Dry nitrogen at 0.5 bar gauge enters a vacuum pump of 0.85 L free volume through this solenoid valve's body, which must hold the pressure rise under 20 mbar/s and shut tight without current; 600 a year. It stands on a flat pad with a 2 mm vent duct, an O-ring of 7 mm bore and 1.5 mm cord centred 2 mm above the duct, and two M3 threads 16 mm apart, 8.5 mm above the duct. The coil's axis runs upward 19 mm out from the pad, in line with the duct: 17 mm above the duct's level a guide tube with 11.6 mm of M10 x 1 thread seats on an O-ring of 11 mm bore and 1.5 mm cord, its plunger's 4 mm rubber disc closes 14.2 mm below that seat, and an M5 tube fitting with 6 mm of thread enters from the side, 11 mm from the axis.

An orifice of 0.25 mm limits the venting. It passes 0.049 mm2 x 0.2 L/s per mm2 x 1,500 mbar x 0.8 = 12 mbar L/s, which raises the pump's pressure by 14 mbar/s. The hole is 1.8 mm long, seven times its width, so I chose free-cutting brass. The block is sawn from bar, turned and drilled.

The orifice opens in the top of a raised seat, 2 mm across and 0.6 mm high, so a light spring can press the rubber tight on a small area. Nitrogen enters the chamber round the seat and helps to hold the disc down with 0.15 MPa x 3.14 mm2 = 0.47 N.

The fitting's hole lies 2 mm above the outlet duct. It breaks through the chamber's floor but ends before the seat and the outlet. The two screw holes pass beside the chamber, 1.3 mm from its thread. An 8 mm boss on one side and a blind M3 hole underneath complete the block.

The part in build123d (millimetres):

```python
"""Valve block.

The origin lies on the coil's axis in the block's underside, 5 mm below the vent duct.
z runs up, x away from the pad and y toward the tube fitting.
"""

from math import radians, tan
from build123d import *

METRIC = {3: (0.5, 3.4, 5.5, 2.5), 4: (0.7, 4.5, 7, 3), 5: (0.8, 5.5, 8.5, 4), 6: (1, 6.6, 10, 5)}
GLAND_DEPTH, GLAND_WIDTH = 0.75, 1.4  # O-ring glands, in cords
SMALL_CORD = 1.5
VALVE_X = 89
BLOCK_OUT, BLOCK_W, BOSS_R, BOSS_TOP_R, BOSS_H, BOSS_ROUND, BOSS_ROOT = 9, 22, 4, 3.4, 16, 1.5, 1
SMALL_HOLE_IN, SMALL_HOLE_DEPTH, GALLERY_Z = 3.8, 4, 7
PAD_X, BLOCK_T, VALVE_SCREW_Y, VALVE_SCREW_Z = 70, 22, 8, 13.5
VALVE_FLOOR, SEAT_R, SEAT_Z, GALLERY_D, OUTLET_Z = 7.2, 1, 7.8, 2, 5
ORIFICE_D, ORIFICE_L = 0.25, 2  # passes 12 mbar l/s: the pressure in the pump rises by under 15 mbar/s
TUBE_THREAD = 10
TUBE_PITCH = 1
TUBE_TAPPED = 12.7
PAD_SEAL = 6
FITTING_THREAD = 5
FITTING_TAPPED = 7.2
FITTING_DRILLED = 8.5
BLOCK_IN = PAD_X - VALVE_X
OUTLET_L = GALLERY_D / 2 - BLOCK_IN
ON_FLOOR = (Align.CENTER, Align.CENTER, Align.MIN)


def side(radius, z, angle=0, y=0):
    """A place on the block's outer face, its z pointing outward."""
    return Rot(0, 0, angle) * Pos(radius, y, z) * Rot(0, 90, 0)


VALVE_SCREWS = (-VALVE_SCREW_Y, VALVE_SCREW_Y)
SMALL_HOLE = (BLOCK_OUT - SMALL_HOLE_IN, BLOCK_W / 2 - SMALL_HOLE_IN)
FITTING_SEAT, FLIP = Pos(0, BLOCK_W / 2, GALLERY_Z) * Rot(-90, 0, 0), Rot(180, 0, 0)
BOSS = [(BOSS_TOP_R - BOSS_ROUND, BOSS_H), (BOSS_TOP_R, BOSS_H - BOSS_ROUND, BOSS_ROUND),  # a third number is an arc's radius
        (BOSS_R, BOSS_ROOT), (BOSS_R + BOSS_ROOT, 0, -BOSS_ROOT)]


def recess_d(bore, cord):
    return bore + 2 * GLAND_WIDTH * cord


def turned(profile):
    with BuildPart() as part:
        with BuildSketch(Plane.XZ):
            Polygon(*dict.fromkeys(profile), align=None)
        revolve(axis=Axis.Z)
    return part.part


def ring(inner, outer, z0, z1):
    return turned([(inner, z0), (outer, z0), (outer, z1), (inner, z1)])


def drilled(d, depth, point=140):
    """A blind hole down from z = 0, with the drill's point."""
    return turned([(0, 0), (d / 2, 0), (d / 2, -depth), (0, -depth - d / 2 * tan(radians(90 - point / 2)))])


def tapped(d, depth, core_depth=None):
    pitch = METRIC[d][0]
    return drilled(d - pitch, core_depth or depth + 2 * pitch) + turned([(0, 0), (d / 2 + 0.2, 0), (d / 2, -0.2), (d / 2, -depth), (0, -depth)])


with BuildPart() as boss:
    with BuildSketch(Plane.XZ):
        with BuildLine():
            crown, shoulder, root, foot = [point[:2] for point in BOSS]
            RadiusArc(crown, shoulder, BOSS_ROUND)
            Line(shoulder, root)
            RadiusArc(root, foot, -BOSS_ROOT)
            Polyline(foot, (0, 0), (0, BOSS_H), crown)
        make_face()
    revolve(axis=Axis.Z)
with BuildPart() as block:
    with Locations(((BLOCK_IN + BLOCK_OUT) / 2, 0)):
        Box(BLOCK_OUT - BLOCK_IN, BLOCK_W, BLOCK_T, align=ON_FLOOR)
    with Locations(Pos(0, -BLOCK_W / 2, BLOCK_T / 2) * Rot(90, 0, 0)):
        add(boss.part)
    with Locations(Pos(*SMALL_HOLE) * FLIP):
        add(tapped(3, SMALL_HOLE_DEPTH), mode=Mode.SUBTRACT)
    # chamber with its raised seat
    add(ring(0, (TUBE_THREAD - TUBE_PITCH) / 2, VALVE_FLOOR, BLOCK_T) - ring(0, SEAT_R, VALVE_FLOOR, SEAT_Z), mode=Mode.SUBTRACT)
    add(ring(0, TUBE_THREAD / 2, BLOCK_T - TUBE_TAPPED, BLOCK_T), mode=Mode.SUBTRACT)
    with Locations((0, 0, BLOCK_T)):
        Hole(recess_d(TUBE_THREAD, SMALL_CORD) / 2, GLAND_DEPTH * SMALL_CORD)
    with Locations((0, 0, SEAT_Z)):
        add(drilled(ORIFICE_D, ORIFICE_L), mode=Mode.SUBTRACT)
    with Locations(FITTING_SEAT):  # the inlet breaks through the chamber's floor
        add(tapped(FITTING_THREAD, FITTING_TAPPED, FITTING_DRILLED), mode=Mode.SUBTRACT)
    with Locations(Pos(BLOCK_IN, 0, GALLERY_Z) * Rot(0, -90, 0)):  # outlet
        Hole(recess_d(PAD_SEAL, SMALL_CORD) / 2, GLAND_DEPTH * SMALL_CORD)
        add(Pos(X=OUTLET_Z - GALLERY_Z) * drilled(GALLERY_D, OUTLET_L), mode=Mode.SUBTRACT)
    with Locations([side(BLOCK_OUT, VALVE_SCREW_Z, 0, y) for y in VALVE_SCREWS]):
        Hole(METRIC[3][1] / 2)

result = block.part
```
